A robot joint's main bearing needs its outer ring held in the drive unit, and the unit held in its casting. This part does both. Datum: the joint's output face, z into the joint.

- Casting: 180.06 mm bore, open at z = 1.5; mist must not pass along it.
- Bearing outer ring: Ø150, z = 9 to 25. The sensor ring behind it has its face at z = 23 and holds the ring's last 2 mm.
- Lip seal: Ø140 outside, 6 mm wide, from z = 1.5.
- Twelve M6 × 40 screws on a 165 mm circle, first at 15°, into the casting's threads from z = 37.
- Four M4 × 30 screws on the same circle, first at 0°, tips at z = 36.5.
- No screw head may stand out beyond z = 1.5.
- Tilt up to 1,110 Nm.
- 800 a year.

The bearing's width varies, so the ring must press on the bearing and not on the sensor ring. It ends at z = 22.85, which leaves a gap of 0.15 mm for the screws to pull against.

Its seat is 149.95 mm, 0.05 mm tight on the steel ring. Warmed by 60 K the aluminium opens by 150 × 23.6e-6 × 60 = 0.21 mm and slips on. A lip with a 138 mm bore, 1.5 mm thick, stops the seal on one side and is part of the bearing's shoulder on the other.

Tilt puts 4 × 1,110 / (12 × 0.165) = 2.2 kN on the worst M6 screw, far less than its preload. A 12.9 screw tightened to 70% of its yield pulls 0.7 × 1,100 × 20.1 = 15.5 kN, and its 10 mm head on a 6.6 mm hole bears on 44 mm². That is 350 MPa, more than 6061-T6 stands (about 275), so I take 7075-T6 (about 500) for the seats under the heads. Counterbores 6.5 and 5 mm deep sink both kinds of head.

An outside groove, 2 mm wide and 177.66 mm at its root, takes a 1.5 mm O-ring and squeezes it by a fifth. All this is turned, then drilled.

The part in CadQuery (millimetres):

```python
"""Clamp ring 40. Goes over the main bearing's outer ring at 80 C. It ends short of the torque ring, so that the screws clamp the bearing between the two."""

import math
import cadquery as cq

JOINT_GAP = 1.5  # between two housings that turn on each other
BOND = 0.06
NIP = 0.15  # the gap that stays under each clamp of a main bearing, whose rings are up to 0.075 under their width
LEAD_IN = 0.5
CLEARANCE = {2: 2.4, 2.5: 2.9, 3: 3.4, 4: 4.5, 5: 5.5, 6: 6.6, 8: 9, 10: 11, 12: 13.5}
CAP_HEAD = {2: 3.8, 2.5: 4.5, 3: 5.5, 4: 7, 5: 8.5, 6: 10, 8: 13, 10: 16}  # ISO 4762
SCREW_LENGTHS = (4, 5, 6, 8, 10, 12, 14, 16, 18, 20, 22, 25, 30, 35, 40, 45, 50)
PILOT = 2
O_RING = 1.5

main_d, main_w, nose, flange_d = 150, 16, 9, 130
ring_d, ring_pcd, ring_screw, ring_count, small_screw = 180, 165, 6, 12, 4
torque_flange, carrier_flange = 5, 7

# z runs from the output face back to the drive board
z_main_end = nose + main_w
z_torque = z_main_end - PILOT
z_seat = z_main_end + torque_flange + carrier_flange
seal_d = flange_d + 10
main_seat = main_d - round(main_d / 3000, 2)  # the aluminium keeps its hold on the steel ring until both are 30 K warmer


def cap_hole(thread, sink):
    """Clearance diameter, counterbore diameter and counterbore depth for a cap screw."""
    return CLEARANCE[thread], math.ceil(2 * CAP_HEAD[thread] + 1) / 2, sink


def closing_screw():
    """Its length and the depth of its counterbore: it ends just inside the carrier's flange."""
    room = z_seat - 0.5 - JOINT_GAP
    length = max(n for n in SCREW_LENGTHS if n <= room - small_screw - 0.5)
    return length, room - length


# Root diameter, middle and width: the cord is squeezed by a fifth.
root, middle, width = ring_d + BOND - 1.6 * O_RING, z_torque - 5, 2
end = z_torque - NIP
section = [(seal_d, JOINT_GAP), (ring_d, JOINT_GAP), (ring_d, end), (main_seat, end), (main_seat, nose),
           (seal_d - 2, nose), (seal_d - 2, nose - 1.5), (seal_d, nose - 1.5)]

ring = (
    cq.Workplane("XZ")
    .polyline([(d / 2, z) for d, z in section])
    .close()
    .revolve(360, (0, 0, 0), (0, 1, 0))
    .faces("<Z or >Z")
    .edges()
    .chamfer(LEAD_IN)
)

groove = (
    cq.Workplane("XY", origin=(0, 0, middle - width / 2))
    .circle(ring_d / 2 + 1)
    .circle(root / 2)
    .extrude(width)
)
ring = ring.cut(groove)

# The screws that hold a cartridge in its casting.
ring = (
    ring.faces("<Z")
    .workplane(origin=(0, 0, JOINT_GAP))
    .polarArray(ring_pcd / 2, 180 / ring_count, 360, ring_count)
    .cboreHole(*cap_hole(ring_screw, ring_screw + 0.5))
)

# The screws between them that hold it together.
ring = (
    ring.faces("<Z")
    .workplane(origin=(0, 0, JOINT_GAP))
    .polarArray(ring_pcd / 2, 0, 360, 4)
    .cboreHole(*cap_hole(small_screw, closing_screw()[1]))
)

result = ring
```
